- A 90 mm shaft carries a thin brake disc and, further out, a cylindrical roller bearing. This part keeps them apart, and one locknut clamps disc, part and bearing together.
- Datum: the disc's outer face. The bearing's inner ring (90 bore, about 99 outside, edges chamfered 1 mm) must start 21.59 mm from it.
- Eight screw heads, 13 mm in diameter and 8 high, stand on the disc on a 110 mm circle and turn with the shaft.
- Load: the nut's clamping force only; the bearing floats and gives no thrust.
- Disc and bearing ring must run true when the nut is tight, so the ends must be parallel.
- Dry brake room, slow rotation. 50 a year.

The screw heads decide the wall. Their inner edges lie on a 97 mm circle, so I make the ring 96 mm outside, which leaves 0.5 mm to each head. The bore is 90.2 mm, to slide over the shaft. That gives a wall of 2.9 mm.

With 0.3 mm chamfers the end at the disc still bears on about 670 mm². At the other end the bearing ring's own chamfer starts its face at 92 mm, which leaves about 500 mm², so every 10 kN of clamping force means only 20 MPa there. Plain C45 is enough without hardening.

It is turned from tube, and both faces are then ground to the length of 21.59 mm. Grinding gives the parallel ends that the disc and the bearing ring need; a tilted end would bend the shaft as the nut is tightened.

The part in FreeCAD (millimetres):

```python
"""Inner spacer. Between the support brake's disc and the rear bearing's inner ring; the locknut clamps all three."""

import FreeCAD as App
import Part
from FreeCAD import Vector

BRAKE_U = 160
BACK_U = 207
DISC_T = 0.91
DISC_GAP = 0.3
CAP_SPIGOT = 6
FLOAT_REAR = (90, 125, 18)
FLOAT_REAR_END = BACK_U - CAP_SPIGOT - 0.2
FLOAT_REAR_U = FLOAT_REAR_END - FLOAT_REAR[2]
INNER_SPACER_D = 96
DISC_U = BRAKE_U + DISC_GAP


def ring(bore, outside, z0, z1, edge=0):
    base = Vector(0, 0, z0)
    body = Part.makeCylinder(outside / 2, z1 - z0, base).cut(Part.makeCylinder(bore / 2, z1 - z0, base))
    if edge:
        rims = [e for e in body.Edges if isinstance(e.Curve, Part.Circle)]
        body = body.makeChamfer(edge, rims)
    return body


spacer = ring(FLOAT_REAR[0] + 0.2, INNER_SPACER_D, 0, FLOAT_REAR_U - DISC_U - DISC_T, edge=0.3)

result = spacer
Part.show(result)
```
